- Carries two spray nozzles under a drone's rotor and turns about an upright stem. Datum: the stem's flat foot, on its axis; z up.
- Stem: 20 mm across at the foot, 21 mm at z 25. An M5 screw through its foot is the pivot.
- Nozzles at x ±116, each hung from a hose elbow whose hexagon sits at z −19. The elbow's thread is G1/8, 10 mm long; the hexagon is 13 across flats and 5 high. The nozzle screws on from below: its socket is 8 deep, with a seal to be squeezed to 1. Its tip reaches down to z −95.
- The elbow must not turn while a nozzle is changed.
- A hose tee, 13 mm across, is strapped on beside the stem.
- A stalk may pull a nozzle with 30 N.
- Pesticide, fertiliser, sun. 1,200 a year.

I make this a channel that opens upward, moulded in glass-filled nylon. Everything draws one way, with 1.5° of draft on the main walls, so the tool needs no slides.

The elbow's thread sets the floor: 10 mm, less the 7 mm that fits in the nozzle's socket above its seal, leaves 3 mm. The channel is 21 mm wide and 15 mm high with 2.5 mm walls. A 30 N pull straight down at a nozzle, 103 mm from the hub's edge, gives 3.1 N m and about 12 MPa. A stalk that drags the nozzle's tip level across the fork is worse: 95 mm below the hub's floor it twists the open channel with up to 2.9 N m. With a torsion constant of 314 mm⁴ and the 3 mm floor, that is about 27 MPa of shear. Moist glass-filled nylon bears about twice as much, so the channel holds, but it twists visibly.

In the middle stands a cup, 26 mm across, whose bore follows the stem up to z 25 and keeps the fork from rocking. It rises 13 mm above the channel, and that part takes the hose tee's strap. From there the floor slopes down to the nozzles. There hexagon and nozzle close the nozzle's own hole; without a drain, pesticide and wash water would stand up to 12 mm deep and run onto the hand that changes a nozzle. So each end has a 4 mm hole through the floor, at x ±104.5; it draws the same way as the rest. About 0.1 ml still stays behind each hexagon, so a nozzle is changed with gloves on. A tip dragged level, 76 mm below this floor, twists it with 2.3 N m. With 4 mm less floor that is about 25 MPa of shear, and some 57 MPa of tension at the drain's rim; moist glass-filled nylon bears about 100.

Two cheeks, 13.2 mm apart, hold each elbow's hexagon, so a nozzle comes off with one hand.

CAD program (build123d, mm):

```python
"""Hanger fork."""

import math
from functools import cache
from build123d import *

SIDES = (1, -1)
CLEAR = {3: 3.4, 4: 4.5, 5: 5.5, 10: 10.5}
STEM_D = (25, 20)
HANGER_WALL = 2.5
NOZZLE_X, FORK_DROP, FORK_W, FORK_H, FORK_CUP = 116, 19, 21, 15, (26, 28)
ELBOW_AF, ELBOW_HEX_H = 13, 5


def corners(x, y):
    return [(a * x, b * y) for a in SIDES for b in SIDES]


def outline(points, plane=Plane.XY):
    """A sketch through corners (x, y) or (x, y, radius)."""
    if sum(a[0] * b[1] - b[0] * a[1] for a, b in zip(points, [*points[1:], points[0]])) < 0:
        points = points[::-1]
    with BuildSketch(plane) as sketch:
        Polygon(*[p[:2] for p in points], align=None)
        for x, y, *radius in points:
            if radius and radius[0] > 0:
                fillet(sketch.vertices().sort_by_distance((x, y, 0))[0], radius[0])
    return sketch.sketch


def rounded(length, width, radius, plane=Plane.XY, at=(0, 0)):
    with BuildSketch(plane) as sketch:
        with Locations(at):
            RectangleRounded(length, width, radius)
    return sketch.sketch


def turned(profile, axis=Axis.Z, mode=Mode.ADD):
    """Revolves (radius, place along the axis) about Z or X."""
    section = outline(profile, Plane.XZ) if axis == Axis.Z else outline([(h, r, *more) for r, h, *more in profile])
    revolve(section, axis, mode=mode)


FORK_FLOOR, FORK_KNEE, FORK_DRAFT, NOZZLE_HOLE = 3, (16, NOZZLE_X - 14), 1.5, 10.2
DRAIN_X, DRAIN_D = NOZZLE_X - 11.5, 4  # in the lowest floor, clear of hexagon and nozzle


def fork_level(low, high):
    """What lies between two heights over the fork's floor, which drops toward the nozzles."""
    line = [(-NOZZLE_X - 40, -FORK_DROP), (-FORK_KNEE[1], -FORK_DROP), (-FORK_KNEE[0], 0), (FORK_KNEE[0], 0), (FORK_KNEE[1], -FORK_DROP), (NOZZLE_X + 40, -FORK_DROP)]
    with BuildPart() as band:
        extrude(outline([(x, z + low) for x, z in line] + [(x, z + high) for x, z in reversed(line)], Plane.XZ), 60, both=True)
    return band.part


@cache
def fork_room(wall):
    """The fork's channel and cup, outside or, with wall, inside; both open upward, and the mould parts at the channel's rim."""
    slope, low, high = math.tan(math.radians(FORK_DRAFT)), -FORK_DROP - FORK_FLOOR, FORK_CUP[1] + 20
    cup, rim, top = FORK_CUP[0] / 2, FORK_H - FORK_FLOOR, FORK_CUP[1] - FORK_FLOOR
    with BuildPart() as body:
        ends = [FORK_W - 2 * wall + 2 * slope * z for z in (low, high)]
        loft([rounded(2 * NOZZLE_X + width + 2, width, width / 2 - 0.5, Plane.XY.offset(z)) for width, z in zip(ends, (low, high))], ruled=True)
        add(fork_level(0 if wall else -FORK_FLOOR, 100 if wall else rim), mode=Mode.INTERSECT)
        if wall:
            turned([(0, -5), (cup + 0.6, -5), (cup, rim), (cup, high), (0, high)], mode=Mode.SUBTRACT)
            turned([(0, 0), (STEM_D[1] / 2 + 0.1, 0), (STEM_D[1] / 2 + 0.1 + slope * high, high), (0, high)])
        else:
            turned([(0, -FORK_FLOOR), (cup - slope * FORK_H, -FORK_FLOOR), (cup, rim), (cup + slope * (rim - top), top), (0, top)])
    return body.part


@cache
def make_hanger_fork():
    with BuildPart() as fork:
        add(fork_room(0))
        add(fork_room(HANGER_WALL), mode=Mode.SUBTRACT)
        for x, side in corners(NOZZLE_X, 1):  # cheeks that hold the elbow's hexagon while the nozzle is screwed on
            loft([rounded(9 - 2 * lean, 2 - 2 * lean, 0.4, Plane.XY.offset(z - FORK_DROP), (x, side * (ELBOW_AF / 2 + 1.1))) for z, lean in ((-0.5, 0), (ELBOW_HEX_H, 0.08))], ruled=True)
        Hole(CLEAR[5] / 2)
        with Locations(*[(end * NOZZLE_X, 0) for end in SIDES]):
            Hole(NOZZLE_HOLE / 2)
        with Locations(*[(end * DRAIN_X, 0) for end in SIDES]):
            Hole(DRAIN_D / 2)
    return fork.part


result = make_hanger_fork()
```
